Hair creeps along a robot vacuum's brush roller and winds itself into the bearing at its free end. We want a barrier there, 50,000 a year.

A 3 mm steel pin sticks out of the roller's end. The end face has a boss 8 mm across round the pin, inside a rim of 19 mm inner diameter. On the pin, 2 mm away from that boss, sits a square plastic bearing block, 8 x 8 mm with corners rounded to 1.5. The roller turns at 1,200 rpm and the block stands still. The barrier carries no load and must hardly brake the roller, whose drive gives only 0.033 N m. It should be easy to slip on before the pin goes in.

The gap is 2 mm and one side of it turns, so I fill it with something soft that may rub. Felt catches fine hair, needs no accurate fit and brakes little. A rubber lip would seal better, but would cost more of the small drive torque.

The washer is 2 mm thick, as wide as the gap, so it lies against both faces without being squeezed. Its outside is 12 mm. The block measures about 10 mm over its rounded corners, so its whole face is covered, and the roller's rim is still 3.5 mm away all round. The 3.1 mm hole fits closely round the pin, because hair would follow the pin inward.

A flat ring like this is die cut from sheet in one stroke.

CAD program (CadQuery, mm):

```python
"""Felt washer."""

import cadquery as cq

FELT = (12, 3.1, 2)

outer, hole, thick = FELT

result = cq.Workplane("XY").circle(outer / 2).circle(hole / 2).extrude(thick)
```
